When a spraying drone is packed, each folded arm must be held against 35 N of pull on rough tracks, then released by hand. In mm from the holder's own vertical pivot, the folded arm is a 30 mm tube running along y at x = 62, with its axis level with the base of the pivot's cone and clear of other pieces from y = 63 to 111; the cone is 20 wide at its base and 5 high, leans 30° to its axis, and has an M6 screw through it with a disc spring pressing down with 780 N. The holder swings 82° from its stowed place to this one, where a flat upright face 13 from the pivot, at a heading of -120°, can stop it; 12,000 are needed a year, for use outdoors.

The jaw has to spring and the pivot has to drag, and one moulding in glass-filled nylon does both.

The C-shaped jaw is 14 mm wide with a 3 mm wall. It grips at y = 76, clear of the neighbouring pieces. Its mouth is 26 mm high, so each lip gives 2 mm as the 30 mm tube snaps in. I expect it to hold about 44 N, to be tested.

Snapping in takes about 3.5 N m at the pivot, which must not turn meanwhile. With a friction of 0.33 the cone resists with 0.33 x 780 x 8.4 / sin 30° = 4.3 N m. The eye stands 0.5 mm off the surface below, so the whole spring force goes into the cone.

A heel beside the eye meets the flat face, and the arm's pull presses it there. Pockets in the 12 mm stalk keep its walls near 3 mm.

The model, in CadQuery:

```python
"""Arm clip."""

import math
import cadquery as cq

DRAFT = 0.6
OUTER_D = 30
FOLD_Y = 24
FOLD_ANGLE = 120
ROOT_AF = 40
CLIP_AT = (-49, 33)
CLIP_GRIP = 108
CLIP_H = 9
CLIP_W = 14
CLIP_EYE_D, CLIP_STALK, CLIP_KNEE, CLIP_BARB = 24, 12, 35, 2
CLIP_CONE_D, CLIP_CONE_H, CLIP_CONE_ANGLE, CLIP_LIFT, CLIP_HOLE = 20, 5, 30, 0.5, 7.5


def tan(angle):
    return math.tan(math.radians(angle))


def polar_xy(radius, angle, side=0):
    """The point at that radius along a heading, and side to the left of it."""
    c, s = math.cos(math.radians(angle)), math.sin(math.radians(angle))
    return radius * c - side * s, radius * s + side * c


def level(x, y, z, down=False):
    return cq.Plane(origin=(x, y, z), xDir=(1, 0, 0), normal=(0, 0, -1 if down else 1))


def drafted(plane, width, length, height, radius=0, both=False):
    """A rectangular block that narrows away from its plane, on one side or both."""
    flat = cq.Sketch().rect(width, length)
    if radius:
        flat = flat.vertices().fillet(radius)
    return cq.Workplane(plane).placeSketch(flat).extrude(height, taper=1, both=both)


def round_bar(d, z0, z1, draft):
    """A round from z0 to z1, d across at its start, narrowing by the draft."""
    length = abs(z1 - z0)
    way = cq.Vector(0, 0, 1 if z1 > z0 else -1)
    return cq.Solid.makeCone(d / 2, d / 2 - length * tan(draft), length, cq.Vector(0, 0, z0), way)


def folded(x, y):
    """Where a point of the outer arm lies once it is folded."""
    x, y = polar_xy(x, FOLD_ANGLE, y - FOLD_Y)
    return x, y + FOLD_Y


def from_eye(x, y):
    """A point of the hinge as the clip sees it when swung out."""
    return polar_xy(x - CLIP_AT[0], 90 - FOLD_ANGLE, y - CLIP_AT[1])


JAW_X, JAW_Y = from_eye(*folded(CLIP_GRIP, 0))


def jaw_room():
    """The inside of the clip's jaw: a seat for the tube behind a narrower mouth, with a lead-in."""
    def section(y, grow):
        radius, mouth = OUTER_D / 2 + grow, OUTER_D / 2 - CLIP_BARB + grow
        throat = math.sqrt(radius**2 - mouth**2)
        return (
            cq.Workplane("XZ", origin=(JAW_X, y, 0))
            .moveTo(throat, mouth)
            .threePointArc((-radius, 0), (throat, -mouth))
            .lineTo(19, -mouth - 4.5)
            .lineTo(19, mouth + 4.5)
            .close()
            .val()
        )

    return cq.Solid.makeLoft([section(JAW_Y - CLIP_W / 2 - 1, 0), section(JAW_Y + 42, 0.6)], True)


knee, wall = cq.Vector(CLIP_KNEE, JAW_Y, 0), ROOT_AF / 2
height, neck = CLIP_H - CLIP_LIFT, JAW_X - OUTER_D / 2 - CLIP_KNEE


def along_stalk(at, z, down=False):
    origin = knee.normalized() * at + cq.Vector(0, 0, z)
    return cq.Plane(origin=origin, xDir=knee, normal=(0, 0, -1 if down else 1))


clip = (
    cq.Workplane("XZ", origin=(JAW_X, JAW_Y, 0))
    .circle(OUTER_D / 2 + 3)
    .extrude(CLIP_W, both=True)
    .polyline([(0, -14.5), (13, -18), (13, 18), (0, 14.5)])
    .close()
    .extrude(CLIP_W, both=True)
    .intersect(drafted(level(JAW_X, JAW_Y, CLIP_LIFT), 60, CLIP_W, 22, both=True))
)
clip = clip.union(drafted(along_stalk(knee.Length / 2, CLIP_LIFT), knee.Length, CLIP_STALK, height))
clip = clip.union(drafted(level(CLIP_KNEE + neck / 2 - 2, JAW_Y, CLIP_LIFT), neck + 8, CLIP_W, height, 3))
clip = clip.union(cq.Workplane(obj=round_bar(CLIP_EYE_D, CLIP_LIFT, CLIP_H, 12)))

# heel: the arm's pull presses it on the flat upright face
heel = (
    cq.Workplane("XY", origin=(0, 0, CLIP_LIFT))
    .polyline([from_eye(CLIP_AT[0] + x, wall + y) for x, y in ((3, 3), (9, 0), (12.5, 0), (12.5, 8), (9, 13))])
    .close()
    .extrude(4.5 - CLIP_LIFT, taper=1)
)
clip = clip.union(heel)

for k in range(5):
    clip = clip.cut(drafted(along_stalk(17.5 + 13.2 * k, CLIP_H, down=True), 11.2, CLIP_STALK - 6, height - 2.5, 1.2))
clip = clip.cut(drafted(level(CLIP_KNEE + neck / 2 - 3.2, JAW_Y, CLIP_H, down=True), neck, CLIP_W - 6, height - 2.5, 1.2))
clip = clip.cut(cq.Workplane(obj=round_bar(CLIP_CONE_D, 0, CLIP_CONE_H + CLIP_LIFT, CLIP_CONE_ANGLE)))
clip = clip.cut(cq.Workplane(obj=round_bar(CLIP_HOLE, CLIP_H, 0, DRAFT)))
clip = clip.cut(cq.Workplane(obj=jaw_room()))

result = clip
```
